The rear half of a robot's top needs a cover, 300 a year, that comes off for service. Take the origin on the floor between the drive wheels, with y rearward. The body is 856 mm wide and ends at y = 558 in a bow of R1000, with R170 corners; its sides lean in by 6° above z = 68. The cover's top lies at z = 212, under a turning deck at 232. It meets a front half at y = 0, a round wheel arch on each side whose liner rises to z = 184 there and falls below z = 174 by y = 50, and a white side shell whose edge lies at z = 173.3 as far back as y = 231 and at z = 186.3 beyond y = 241. The arch goes on after the cover, and its rim laps over the cover's outside up to about z = 204. In its middle is half of an opening of 486 × 444 mm with 24 mm corners. Supports with M5 threads stand at z = 204.4, at (±378, 126), (±377, 355) and (±96, 400). Suspension arms rise to about z = 202 near the wheels. It bears only a hand's push.

A shallow shell this large suits vacuum forming: the tool has one side and costs far less than an injection mould at 300 a year. I form it from black ABS with a wall of 3.6 mm, then trim the seams, the opening and the holes on a router.

The sides follow the body's 6° lean up to z = 199, then slope in at 38° to the top, which also lets the part leave its tool. Both bends are rounded at R8. The underside of the top lies at z = 208.4, above the suspension arms.

At each support the sheet dips 4 mm in a cone, 26 mm wide at the top. The dimple brings the cover down onto its support and sinks the screw's head below the surface, away from the deck. Six 5.5 mm holes take the screws.

The front edge stops 1.5 mm short of the middle, half of the gap to the other cover. Over the first 50 mm the lower edge steps up to z = 185, to clear the arch's liner. A 7 mm notch in each side's lower edge gives a tool a place to pry. For service both arches come off first, outward, after two screws each from below: a side lifted 19 mm to pass the rim moves 2 mm outward with its lean, and the rim leaves it only 0.6 mm. A shallow groove runs round the top.

The part in FreeCAD (millimetres):

```python
"""Rear cover."""

import math

import FreeCAD as App
import Part
from FreeCAD import Vector

SIDES = (1, -1)
SHEET = 3.04
CLEAR = {3: 3.4, 4: 4.5, 5: 5.5, 6: 6.6, 8: 9, 10: 11}  # clearance holes, ISO 273 medium
HALF_WIDTH, HALF_LENGTH, END_R, CORNER_R = 428, 558, 1000, 170
SKIRT_Z = 68
KNEE_Z = 199
TOP_Z = 212
LEAN, TOP_INSET, EDGE_R = 6, 24, 8
BAND_Z, WAIST_Z, WAIST_Y, WAIST_RAMP = 187, 174, 231, 10  # the white shell's upper edge dips beside the wheels
COVER_WALL = 3.6
SPLIT_GAP = 3
RIM_SEAM = (1.2, 1.6)  # width, and floor under the top: the seam round the covers' top is a groove
PRY_Y, PRY_W, PRY_Z = 222, 7, 196
HATCH = (486, 444, 24)  # the carrier's opening: width, length, corner radius
DIMPLE_D, DIMPLE_FLOOR_D, DIMPLE_DEPTH = 26, 11, 4
POST_YS, POST_REACH, POST_W = (126, 355), 47, 24  # the cover posts; their screws lie this far inside the skirt
BRIDGE_X, BRIDGE_Y = 96, 400
ARCH_CUT_R = 100
WHEEL_D = 170
AXLE_Z = WHEEL_D / 2


def sin(a):
    return math.sin(math.radians(a))


def cos(a):
    return math.cos(math.radians(a))


def tan(a):
    return math.tan(math.radians(a))


def inset(z):
    """How far the leaning wall stands inside the skirt at this height."""
    return (z - SKIRT_Z) * tan(LEAN)


def plan_corner():
    """The centre of a corner's arc, and half the angle that the bowed end spans."""
    x = HALF_WIDTH - CORNER_R
    bow = math.degrees(math.asin(x / (END_R - CORNER_R)))
    return x, HALF_LENGTH - END_R + (END_R - CORNER_R) * cos(bow), bow


CORNER_X, CORNER_Y, BOW = plan_corner()


def plan(inward, z):
    """The outline from above: straight sides, bowed ends and round corners."""
    up = Vector(0, 0, 1)
    x, y, r = HALF_WIDTH - inward, CORNER_Y, CORNER_R - inward
    edges = []
    for s in SIDES:
        a = 90 - 90 * s
        edges += [
            Part.makeLine(Vector(s * x, -s * y, z), Vector(s * x, s * y, z)),
            Part.makeCircle(r, Vector(s * CORNER_X, s * y, z), up, a, a + 90 - BOW),
            Part.makeCircle(END_R - inward, Vector(0, s * (HALF_LENGTH - END_R), z), up, a + 90 - BOW, a + 90 + BOW),
            Part.makeCircle(r, Vector(-s * CORNER_X, s * y, z), up, a + 90 + BOW, a + 180),
        ]
    return Part.Wire(edges)


def skin(wall, foot):
    """The body above the skirt, or the room inside a wall."""
    slope = math.degrees(math.atan2(TOP_INSET - inset(KNEE_Z), TOP_Z - KNEE_Z))
    knee = KNEE_Z - wall * sin((slope + LEAN) / 2) / cos((slope - LEAN) / 2)
    rows = [(z, inset(z) + wall / cos(LEAN)) for z in (foot, knee)]
    rows.append((TOP_Z - wall, TOP_INSET + wall * tan(45 - slope / 2)))
    body = Part.makeLoft([plan(inward, z) for z, inward in rows], True, True)
    edges = []
    for e in body.Edges:
        heights = [v.Z for v in e.Vertexes]
        if max(heights) - min(heights) < 0.01 and min(heights) > knee - 1:
            edges.append(e)
    return body.makeFillet(EDGE_R - wall, edges)


def post_x(y):
    """The skirt's inner face, where a cover post lies against it."""
    return CORNER_X + math.sqrt((CORNER_R - SHEET) ** 2 - max(abs(y) + POST_W / 2 - CORNER_Y, 0) ** 2)


COVER_HOLES = [(s * x, y) for x, y in [*((post_x(y) - POST_REACH, y) for y in POST_YS), (BRIDGE_X, BRIDGE_Y)] for s in SIDES]


def cover_body(wall):
    """The upper cover as it is formed, with a dimple for each screw."""
    rake = (DIMPLE_D - DIMPLE_FLOOR_D) / 2 / DIMPLE_DEPTH
    floor_r = DIMPLE_FLOOR_D / 2 + wall * (math.hypot(1, rake) - rake)
    dimples = [
        Part.makeCone(floor_r, floor_r + rake * (DIMPLE_DEPTH + 1), DIMPLE_DEPTH + 1, Vector(x, y, TOP_Z - DIMPLE_DEPTH - wall))
        for x, y in COVER_HOLES
    ]
    return skin(wall, WAIST_Z - 15).cut(dimples)


def waist_line():
    """The seam between upper cover and white shell, as (y, z) from the wheel outward."""
    return [(0, WAIST_Z), (WAIST_Y, WAIST_Z), (WAIST_Y + WAIST_RAMP, BAND_Z), (HALF_LENGTH + 10, BAND_Z)]


ARCH_TOP_CUT = (ARCH_CUT_R / 2, AXLE_Z + ARCH_CUT_R)

part = cover_body(0.0).cut(cover_body(COVER_WALL))

reach = HALF_WIDTH + 10
side = [(SPLIT_GAP / 2, TOP_Z + 5), (SPLIT_GAP / 2, ARCH_TOP_CUT[1]), ARCH_TOP_CUT, (ARCH_TOP_CUT[0], WAIST_Z),
        *waist_line()[1:], (HALF_LENGTH + 10, TOP_Z + 5)]
outline = Part.makePolygon([Vector(-reach, y, z) for y, z in side + side[:1]])
part = part.common(Part.Face(outline).extrude(Vector(2 * reach, 0, 0)))

pry_h = PRY_Z - WAIST_Z
part = part.cut(Part.makeBox(2 * reach, PRY_W, 2 * pry_h, Vector(-reach, PRY_Y - PRY_W / 2, WAIST_Z - pry_h)))

width, length, corner_r = HATCH
hatch = Part.makeBox(width, length, TOP_Z + 5, Vector(-width / 2, -length / 2, 0))
hatch = hatch.makeFillet(corner_r, [e for e in hatch.Edges if e.BoundBox.ZLength > 1])
part = part.cut(hatch)

part = part.cut([Part.makeCylinder(CLEAR[5] / 2, 20, Vector(x, y, TOP_Z - 20)) for x, y in COVER_HOLES])

groove_z = TOP_Z - RIM_SEAM[1]
rise = Vector(0, 0, 2 * RIM_SEAM[1])
groove = Part.Face(plan(TOP_INSET, groove_z)).extrude(rise)
groove = groove.cut(Part.Face(plan(TOP_INSET + RIM_SEAM[0], groove_z)).extrude(rise))
part = part.cut(groove)

result = part
Part.show(result)
```
